Design the arm that carries one motor of a racing quadcopter; the four corners are mirror images of each other, and 1,200 arms are needed a year. Take the motor axis as origin and x outward. The motor has four M3 threads on a 16 mm circle, may be turned to suit, and has a 4.7 mm screw head at its centre to be reached from below. Two plates clamp the root, with an M3 screw at (-72.1, 0) and a fixed 5.94 mm plug at (-86.0, -0.6). The neighbouring arm begins at a vertical plane through the plug's axis, which runs inward to +y at 51 degrees to x. A strap's edge crosses that plane 6.7 mm from the plug on the +y side. With its screw out the arm must slide off along x, past a 5.5 mm screw head at (-80.8, 8.9). Thrust is 14 N; a crash push of 100 N up or down at the motor must not bend it.

Bending at the clamp screw governs. A shank 7.8 mm wide and 5.5 mm thick keeps 4.7 mm of width beside the 3.1 mm hole: 4.7 × 5.5² / 6 = 23.7 mm³, which, less the hole's lead-ins, yields at about 160 N in 7075-T6. I rout it from 6.35 mm plate.

The root is mitred to bear on its neighbour over the full thickness. A 6 mm slot, open inward, seats on the plug and lets the arm slide off after one screw is drawn. The prong beside the slot stays about 0.45 mm clear of the board screw's head on the way out, and the root stops 1 mm short of the strap.

Turned over, the same arm fits the mirrored corners, so the screw holes have a 0.3 mm lead-in on both faces. The motor pad uses three of the four threads, each in a lobe of 4.1 mm radius, with a hollow between the two outer ones. A 7 mm centre hole reaches the shaft screw.

The part in OpenSCAD (millimetres):

```openscad
// Arm.

$fn = 180;
eps = 0.01;

MOTOR_XY = 67.5;                 // rotors on a 135 mm square
POST_X = 11.2;                   // clamp screws, from the craft's centre
POST_Y = 22.4;
KEY_Y = 14.2;                    // plugs, from the craft's centre
M3_CLEAR = 3.1;
LEAD_IN = 0.3;
ARM_T = 5.5;
ARM_W = 7.8;
ARM_L = norm([MOTOR_XY - POST_X, MOTOR_XY - POST_Y]);
ARM_ANGLE = atan2(MOTOR_XY - POST_Y, MOTOR_XY - POST_X);
BOLT_R = 8;                      // M3 on the 16 mm motor bolt circle
PAD_TWIST = 5.4;
PAD_HOLE = 7;
PAD_BOLTS = [-45, 45, 135];
LOBE_R = 4.1;
NOTCH_R = 5;
SHOULDER_R = 6;
SWEEP_R = 30;
ROOT_IN = 8.5;                   // mitred, forked root
ROOT_OUT = 21.5;
ROOT_W = 3;
ROOT_R = 6;
PRONG_L = 5;
PLUG_D = 6;

function polar(radius, angle) = radius * [cos(angle), sin(angle)];
function unit(v) = v / norm(v);
function xy(p) = [p.x, p.y];
function wrap(angle) = angle - 360 * floor(angle / 360);

// Direction of the belt's straight run from circle a to circle b.
function heading(a, b) =
    atan2(b.y - a.y, b.x - a.x)
    - asin(max(-1, min(1, (b.z - a.z) / norm(xy(b) - xy(a)))));

// Points on circle p, where the belt arrives and leaves in the given directions.
function belt_arc(p, before, after) =
    let (turn = sign(p.z) * wrap(sign(p.z) * (after - before)),
         n = max(1, ceil($fn * abs(turn) / 360)))
    [for (i = [0:n])
        let (t = before + turn * i / n)
        xy(p) + p.z * [sin(t), -cos(t)]];

// The area inside a belt led anticlockwise round circles [x, y, r]; r < 0 is a hollow.
module belt(circles) {
    n = len(circles);
    ways = [for (i = [0:n - 1]) heading(circles[i], circles[(i + 1) % n])];
    points = [for (i = [0:n - 1])
        each belt_arc(circles[i], ways[(i + n - 1) % n], ways[i])];
    m = len(points);
    polygon([for (i = [0:m - 1])
        if (norm(points[(i + 1) % m] - points[i]) > 1e-4) points[i]]);
}

// The circles for a belt along anticlockwise corners [x, y, radius], without the two ends.
function rounded(corners) =
    [for (i = [1:len(corners) - 2])
        let (p = xy(corners[i]),
             r = corners[i].z,
             a = unit(xy(corners[i - 1]) - p),
             b = unit(xy(corners[i + 1]) - p),
             centre = p + unit(a + b) * r / sin(acos(a * b) / 2))
        [centre.x, centre.y, r * sign(cross(b, a))]];

// The hollow that touches two circles which follow each other on a belt.
function hollow(first, second, radius) =
    let (a = xy(first),
         b = xy(second),
         span = norm(b - a),
         ra = first.z + radius,
         rb = second.z + radius,
         along = (ra^2 - rb^2 + span^2) / (2 * span),
         way = unit(b - a),
         centre = a + way * along + [way.y, -way.x] * sqrt(ra^2 - along^2))
    [centre.x, centre.y, -radius];

// How far from a circle's centre a fillet meets a straight edge that lies level from that centre.
function run_out(circle, level, radius) =
    sqrt((circle + radius)^2 - (level + radius)^2);

// A point of the rear left quarter in the arm's own frame: origin on the motor, X outward.
function on_arm(x, y) =
    let (c = cos(ARM_ANGLE), s = sin(ARM_ANGLE))
    [(x - MOTOR_XY) * c + (y - MOTOR_XY) * s,
     (x - MOTOR_XY) * s - (y - MOTOR_XY) * c];

PAD_HOLES = [for (angle = PAD_BOLTS) polar(BOLT_R, angle + PAD_TWIST)];

lobes = [for (hole = PAD_HOLES) [hole.x, hole.y, LOBE_R]];
edge = ARM_W / 2;
sweep = [lobes[0].x - run_out(LOBE_R, edge + lobes[0].y, SWEEP_R), -edge - SWEEP_R, -SWEEP_R];
shoulder = [lobes[2].x - run_out(LOBE_R, edge - lobes[2].y, SHOULDER_R), edge + SHOULDER_R, -SHOULDER_R];
tip = on_arm(ROOT_W, ROOT_IN);
prong = [  // passes the board screw's head as the arm slides out
    [tip.x + 2 * PRONG_L, edge, ROOT_R],
    [tip.x + PRONG_L, tip.y, ROOT_R],
    [tip.x, tip.y, 1]
];
mitre_in = on_arm(0, ROOT_IN);
mitre_out = on_arm(0, ROOT_OUT);
crotch = [(ROOT_OUT - MOTOR_XY - edge * cos(ARM_ANGLE)) / sin(ARM_ANGLE), -edge, ROOT_R];
root = rounded([
    [0, edge, 0],
    each prong,
    [mitre_in.x, mitre_in.y, 0.5],
    [mitre_out.x, mitre_out.y, 0.5],
    crotch,
    [0, -edge, 0]
]);

module outline() {
    difference() {
        belt([sweep, lobes[0], hollow(lobes[0], lobes[1], NOTCH_R), lobes[1], lobes[2], shoulder, each root]);
        translate(on_arm(0, KEY_Y)) {  // open slot round the plug
            circle(d = PLUG_D);
            translate([-PLUG_D, -PLUG_D / 2])
                square(PLUG_D);
        }
    }
}

// M3 clearance hole with a lead-in at both ends.
module screw_hole() {
    r = M3_CLEAR / 2;
    rotate_extrude()
        polygon([
            [0, -eps],
            [r + LEAD_IN + eps, -eps],
            [r, LEAD_IN],
            [r, ARM_T - LEAD_IN],
            [r + LEAD_IN + eps, ARM_T + eps],
            [0, ARM_T + eps]
        ]);
}

module arm() {
    difference() {
        linear_extrude(ARM_T)
            outline();
        translate([0, 0, -eps])
            cylinder(h = ARM_T + 2 * eps, d = PAD_HOLE);
        for (hole = [each PAD_HOLES, [-ARM_L, 0]])
            translate([hole.x, hole.y, 0])
                screw_hole();
    }
}

arm();
```
